- Joins the three upright webs of a robot's pedestal, so that they resist twist as one.
- The webs are 15.9 mm thick and leave two bays, each 136.1 mm wide.
- Datum: the webs' lower front corner. The toe is 195 mm high and runs back to 240 mm, where the web rises to a flange at 510 mm.
- Each bay needs an upright and a level piece closing the toe, then an upright, a level piece and another upright climbing to the flange. One shape should serve all five places.
- The first upright's front face is 54 mm behind the datum. Upright and level piece together must stay within the toe's height.
- Twist about the vertical: 1,330 N m at worst, if one end of the robot's head strikes something.
- Wet with release agent. 500 pieces a year.

Five places in each bay and one shape: the toe decides its size. An upright with a level piece on top must fit in 195 mm. With 15.9 mm plate, a length of 179 mm makes 194.9 mm, so the level piece finishes flush with the toe. Laid flat from 54 mm, the same length ends at 233 mm, inside the toe's 240 mm.

The width is the bay's, 136.1 mm, so the tie also spaces the webs for welding.

Load does not set the thickness. The twist acts as a couple between the outer webs, 304 mm apart: 1,330 / 0.304 = 4.4 kN. Over a section of 179 × 15.9 mm that is about 1.5 MPa. I use the webs' own plate, S235, so both are cut from one stock. The tie is a plain laser-cut rectangle without holes, which can go in either way round.

The model, in CadQuery:

```python
"""Web tie, lying flat as a level piece. The origin is the middle of its own lower front edge, not the webs' corner."""

import cadquery as cq

PLATE_16 = 15.88
WEB_PITCH = 152
TIE_L, TIE_W, TIE_T = 179, WEB_PITCH - PLATE_16, PLATE_16

result = cq.Workplane("XY").box(TIE_L, TIE_W, TIE_T, centered=(False, True, False))
```
